Job: carry a stepper motor on the end of a linear stage, in line with the guide. All positions are from the motor's axis.

Motor side: NEMA 23, with a 38.1 mm pilot 1.6 mm high and four M4 x 12 screws through a 5 mm flange, on a 47.14 mm square. The plate should also offer the NEMA 17 pattern: M3 screws from the stage side on a 31 mm square, pilot 22 mm.

Stage side: the base's end face is 40 mm wide and spans 17 to 37 mm below the axis, with M5 threads at ±10 mm, 27 mm below. Two 3.97 mm guide pins stand 2.8 mm out at ±18.5 mm, 26 mm below, and must set the plate's position. The bed is 37 mm below. A 20 mm coupling turns 2 mm away.

The motor weighs 0.7 kg and gives 1.2 N m; no screw thrust arrives here. Room: 90 mm wide, 38 mm above the axis. We build 1,500 a year.

The motor has to follow the guide, so the guide's own pins locate this plate. One enters a 4 mm hole. The other enters a level slot 4.6 mm long and 4 mm high, which sets the angle and forgives the pins' spacing. Hole, slot and pilot seat are cut in one set-up, because their relation is the whole point of the plate.

It is milled from 6061-T6 bar, 55 x 64.5 x 8 mm. The loads are light; 8 mm gives the M4 screws 7 mm of thread and room for counterbores from both sides. The pilot seat is 38.2 mm wide and 2 mm deep.

The M5 heads sink 5.3 mm into the motor face, so the flange lies flat over them. The price is that the motor must come off to reach them.

A 23 mm centre hole clears the NEMA 17 pilot. The lower two NEMA 17 counterbores lie partly behind the base, so that motor is bolted on before the plate is fitted.

The part in CadQuery (millimetres):

```python
"""Motor plate. z = 0 is the NEMA 23 face; the NEMA 17 holes stay empty."""

import cadquery as cq

AXIS_Z = 37  # height of the screw
EDGE = 0.3  # break on small edges
BASE_H = 20
BASE_CELL = 20  # between the M5 threads in the base's end
ROD_X = 18.5
ROD_Z = 11
DOWEL_HOLE, DOWEL_SLOT = 4, 4.6  # a reamed hole at +x and a level slot at -x take the guide pins
PLATE_T, PLATE_R = 8, 3
REAR_W, REAR_TOP, REAR_FOOT_R = 55, 65, 1
FOOT_GAP = 0.5  # the base lies on the bed and the plates stay clear of it
REAR_H = REAR_TOP - FOOT_GAP
PLATE_HOLE, PLATE_CBORE, PLATE_CBORE_L = 5.5, 10, 5.3
SHAFT_HOLE = 23  # also clears the pilot of a NEMA 17 motor
NEMA17_PITCH, NEMA17_HOLE, NEMA17_CBORE, NEMA17_CBORE_L = 31, 3.4, 6.5, 4
PILOT_SEAT, PILOT_SEAT_L = 38.2, 2  # for the NEMA 23 pilot
MOTOR_SCREW = 4
NEMA23_PITCH = 47.14
PLATE_HOLES = [(side * BASE_CELL / 2, BASE_H / 2 - AXIS_Z) for side in (-1, 1)]
ROD_HOLES = [(side * ROD_X, ROD_Z - AXIS_Z) for side in (-1, 1)]


def on_face(body, z, points, flip=False):
    """Places for holes in a face at height z, which looks up, or down if flipped."""
    side = -1 if flip else 1
    plane = cq.Plane(origin=(0, 0, z), xDir=(1, 0, 0), normal=(0, 0, side))
    return body.copyWorkplane(cq.Workplane(plane)).pushPoints([(x, side * y) for x, y in points])


def square(pitch):
    return [(i * pitch / 2, j * pitch / 2) for i, j in ((-1, -1), (1, -1), (1, 1), (-1, 1))]


plate = (
    cq.Workplane("XY")
    .center(0, REAR_TOP - REAR_H / 2 - AXIS_Z)
    .rect(REAR_W, REAR_H)
    .extrude(PLATE_T)
    .edges("|Z and >Y")
    .fillet(PLATE_R)
    .edges("|Z and <Y")
    .fillet(REAR_FOOT_R)
    .faces("|Z")
    .edges()
    .chamfer(EDGE)
)

# shaft hole and pilot seat
plate = on_face(plate, 0, [(0, 0)], flip=True).cboreHole(SHAFT_HOLE, PILOT_SEAT, PILOT_SEAT_L)
plate = plate.faces("<Z").edges(cq.selectors.RadiusNthSelector(-1)).chamfer(EDGE)

# screw holes
plate = on_face(plate, 0, PLATE_HOLES, flip=True).cboreHole(PLATE_HOLE, PLATE_CBORE, PLATE_CBORE_L)
plate = on_face(plate, 0, square(NEMA23_PITCH), flip=True).cskHole(MOTOR_SCREW, MOTOR_SCREW + 2 * EDGE, 90)
plate = on_face(plate, PLATE_T, square(NEMA17_PITCH)).cboreHole(NEMA17_HOLE, NEMA17_CBORE, NEMA17_CBORE_L)

# guide pin slot and hole
plate = on_face(plate, PLATE_T, ROD_HOLES[:1]).slot2D(DOWEL_SLOT, DOWEL_HOLE).cutBlind(-PLATE_T)
plate = on_face(plate, PLATE_T, ROD_HOLES[1:]).circle(DOWEL_HOLE / 2).cutBlind(-PLATE_T)
plate = (
    plate.faces(">Z")
    .edges()
    .filter(lambda e: abs(abs(e.Center().x) - ROD_X) < DOWEL_HOLE / 2)
    .chamfer(EDGE)
)

result = plate
```
